A cup swings in a window of a bingo cage's drum. At the bottom it must take one 15 mm ball from the heap, carry it up level, and tip it outward past the top.

Datum: the hinge axis, parallel to the drum's axle and 64.5 mm from it.

- Hinge: two fixed steel pins, 2.3 mm with their coat, with tips 12.5 mm either side of the middle and straight out to 18 mm. The cup goes on last, with at most 20 N a pin.
- Window: 28 mm wide across the axis. No ball may slip past.
- Stops: hoop ends 14.2 mm either side of the window's middle, 4.5 mm further from the axle than the hinge. One must catch the cup near the top.
- Hanging free, its mouth leans toward the heap, on the stop's side.
- Swinging round, it stays within 84 mm of the axle.
- 100,000 a year.

It needs smooth bearings, springy snaps and a round pocket in one piece, so I mould it in acetal.

The pocket is 19.4 mm across, flared to 20.8 mm at the mouth, and 14.7 mm deep. One ball fills it to the rim. The bowl is 22 mm wide and leaves 3 mm each side in the window. Its floor is 3.3 mm thick against walls of about 1.3 mm, which puts the weight below the hinge and keeps the cup upright.

A tail on one side tilts the mouth toward the heap and catches the hoop end. It reaches 18.5 mm, past the stop at 14.2 mm. Its far corner is 19.2 mm from the hinge, so with the play on the pins it sweeps 83.9 mm round the axle, just inside the limit. A 7 mm wide head ends it.

Each boss has a 2.8 mm bore, open below through a 1.8 mm throat that snaps over the pin. A notch under the boss leaves the jaws only 1.5 mm long and free of the bowl, so they can spread. The snap force is to be tested.

CAD program (CadQuery, mm):

```python
"""Cup."""

import math

import cadquery as cq

wire_d = 2.2
pivot_tip_z = 12.5
cup_d = 22
rim_h = 5
bowl_drop = 2
pocket_d, flare_w, flare_h = 19.4, 0.7, 3  # the thick floor keeps the cup upright, and the wide mouth leads a ball in
boss_w, boss_reach, boss_drop = 5, 16.5, 2.5
seat_d, throat_w, throat_drop, cup_float = wire_d + 0.6, 1.8, 1.5, 1
jaw_w, relief_h = 1.5, 2.2
tail_w, tail_reach, tail_h = 3.5, 18.5, 4  # the tail is short, to stay within 84 mm of the drum's axle
head_w, head_length, head_h = 7, 3.5, 5
draft, blend = 1, 0.6


def bowl(d, drop):
    """A half ball under a drafted wall that rises to the cup's rim."""
    r, slope = d / 2, math.radians(draft)
    middle = math.radians(-(90 + draft) / 2)
    wall_x, wall_z = r * math.cos(slope), -drop - r * math.sin(slope)
    return (
        cq.Workplane("XZ")
        .moveTo(0, -drop - r)
        .threePointArc((r * math.cos(middle), -drop + r * math.sin(middle)), (wall_x, wall_z))
        .lineTo(wall_x + (rim_h - wall_z) * math.tan(slope), rim_h)
        .lineTo(0, rim_h)
        .close()
        .revolve(360, (0, 0), (0, 1))
    )


def make_pocket():
    flare = cq.Solid.makeCone(pocket_d / 2, pocket_d / 2 + flare_w, flare_h, cq.Vector(0, 0, rim_h - flare_h))
    return bowl(pocket_d, 0).union(cq.Workplane(obj=flare))


def make_cup_seat():
    # A keyhole, open below: its two jaws snap over the pivot, and the cup hangs on its moulded bore
    lead_in = [(throat_w / 2, 0), (throat_w / 2, -throat_drop), (seat_d / 2, -boss_drop - blend)]
    length = boss_reach - pivot_tip_z + 2 * cup_float
    return (
        cq.Workplane("XZ", origin=(0, cup_float - pivot_tip_z, 0))
        .circle(seat_d / 2)
        .extrude(length)
        .polyline([*reversed(lead_in), *[(-x, z) for x, z in lead_in]])
        .close()
        .extrude(length)
    )


def make_cup_relief():
    # A notch under the boss frees its jaws from the bowl, so that they spring open before the pivot bends
    inner, outer = pivot_tip_z - cup_float, boss_reach - jaw_w
    depth = relief_h + 2 * boss_drop
    spread = depth * math.tan(math.radians(draft))
    return (
        cq.Workplane("YZ")
        .polyline([
            (-inner, relief_h),
            (-outer, relief_h),
            (-outer - spread, relief_h - depth),
            (-inner + spread, relief_h - depth),
        ])
        .close()
        .extrude(boss_w, both=True)
        .edges("|X")
        .edges(">Z")
        .fillet(blend)
    )


outside, pocket, seat = bowl(cup_d, bowl_drop), make_pocket(), make_cup_seat().union(make_cup_relief())

boss = (
    cq.Workplane("XY", origin=(0, 0, rim_h))
    .rect(boss_w, 2 * boss_reach)
    .extrude(-rim_h - boss_drop, taper=draft)
)
tail_length = tail_reach - head_length / 2
tail = (
    cq.Workplane("XY", origin=(-tail_length / 2, 0, rim_h))
    .rect(tail_length, tail_w)
    .extrude(-tail_h, taper=draft)
)
cup = outside.union(boss).union(tail)

# The undersides of the bosses and the tail blend into the bowl
undersides = (-boss_drop, rim_h - tail_h)
cup = (
    cup.edges("%CIRCLE")
    .filter(lambda e: any(abs(e.Center().z - z) < 1e-3 for z in undersides))
    .fillet(blend)
)

head = (
    cq.Workplane("XY", origin=(head_length / 2 - tail_reach, 0, rim_h))
    .placeSketch(cq.Sketch().rect(head_length, head_w).vertices().fillet(blend))
    .extrude(-head_h, taper=draft)
)
neck_x = head_length - tail_reach
neck = cq.selectors.BoxSelector(
    (neck_x - blend, -tail_w / 2, rim_h - head_h + blend),
    (neck_x + blend, tail_w / 2, rim_h - blend),
)
cup = cup.union(head).edges(neck).fillet(blend)

result = cup.cut(pocket).cut(seat).cut(seat.rotate((0, 0, 0), (0, 0, 1), 180))
```
